This lid closes the top of a pipe crawler's hull against 10 m of water from outside and 0.5 bar of air from inside, and carries the rails of the camera's lift. Measured from the middle axle (x forward, y left), the hull's top face runs from x −186 to 172 and |y| up to 54, with an O-ring round an opening from x −172 to 136, |y| 38; the rails' feet lie on the lid from |y| 42 to 57.5 and x −160 to 171, each held by M4 screws at x −140, −52, 42 and 130, |y| 52.5. It also takes two M8×1 valves at (−158, ±20), an M10×1 cable socket at (−111, 29) and a cable guide with M4 screws at (−87, 11) and (41, 1) and 3 mm dowels at (−87, 5) and (47, 1), and must leave room for a 60 mm wide chin that drops past it from x 151 forward; 200 a year.

A flat plate does this job, so I laser cut it from 5 mm 6061-T6 and drill and tap it in a jig. Under 0.1 MPa the 76 mm span sees 0.75 × 0.1 × 76² / 5² = 17 MPa. Inside pressure bows it by well under 0.1 mm, which the O-ring follows.

Five millimetres also gives the valves and the socket five threads each, and lets the rail screws bite 4 mm.

Fourteen M3 screws hold it down outside the O-ring, about 65 mm apart along the sides. Most of the side screws fall under the rails' feet, so all are countersunk flush.

The cable guide's screw holes go right through and need sealing screws from below. Its dowel holes stop blind, less than 3 mm deep, so they cannot leak. The front edge is notched 64 mm wide for the chin.

The part in FreeCAD (millimetres):

```python
"""Hull lid."""

import FreeCAD as App
import Part
from FreeCAD import Vector

CLEAR = {2: 2.4, 2.5: 2.9, 3: 3.4, 4: 4.5, 5: 5.5, 8: 9}
HULL_X = (-186, 172)
HULL_Z = 44
NOTCH = (147, 190, -32, 32, 6.5)
LID_Z, LID_Y = 49, 57.5
LID_SCREWS = [(x, s * 47) for x in (-165, -100, -35, 30, 95, 155) for s in (-1, 1)] + [(-180, 0), (142.4, 0)]
HULL_VALVE, HULL_RELIEF, HULL_SOCKET = (-158, 20), (-158, -20), (-111, 29)
RAIL_SCREWS = [(x, 52.5) for x in (-140, -52, 42, 130)]
KERB_CLIP = (-87, -1)
KERB_SCREWS = [(KERB_CLIP[0], 11), (41, 1)]
KERB_DOWELS, KERB_DOWEL_OUT = [(KERB_CLIP[0], 5), (47, KERB_SCREWS[1][1])], 1.5
SIDES = (-1, 1)  # right, left


def panel(u0, u1, v0, v1, radius, start, end):
    box = Part.makeBox(u1 - u0, v1 - v0, end - start, Vector(u0, v0, start))
    return box.makeFillet(radius, [e for e in box.Edges if e.BoundBox.ZLength > 1])


def drill(part, points, d, face, end, point=False, sink=0):
    """Holes from face to end, with the drill's point, and a 90 degree countersink of that diameter."""
    part = part.cut([Part.makeCylinder(d / 2, face - end, Vector(x, y, end)) for x, y in points])
    if point:
        depth = 0.3 * d
        part = part.cut([Part.makeCone(0, d / 2, depth, Vector(x, y, end - depth)) for x, y in points])
    if sink:
        depth = (sink - d) / 2
        part = part.cut([Part.makeCone(d / 2, sink / 2, depth, Vector(x, y, face - depth)) for x, y in points])
    return part


lid = panel(*HULL_X, -LID_Y, LID_Y, 3, HULL_Z, LID_Z)
lid = lid.cut(panel(*NOTCH, HULL_Z, LID_Z))
lid = drill(lid, LID_SCREWS, CLEAR[3], LID_Z, HULL_Z, sink=6.72)
lid = drill(lid, [(x, s * y) for x, y in RAIL_SCREWS for s in SIDES], 4, LID_Z, HULL_Z)
lid = drill(lid, [HULL_VALVE, HULL_RELIEF], 8, LID_Z, HULL_Z)
lid = drill(lid, [HULL_SOCKET], 10, LID_Z, HULL_Z)
lid = drill(lid, KERB_SCREWS, CLEAR[4], LID_Z, HULL_Z)
lid = drill(lid, KERB_DOWELS, CLEAR[3], LID_Z, LID_Z - KERB_DOWEL_OUT - 0.3, point=True)

result = lid
Part.show(result)
```
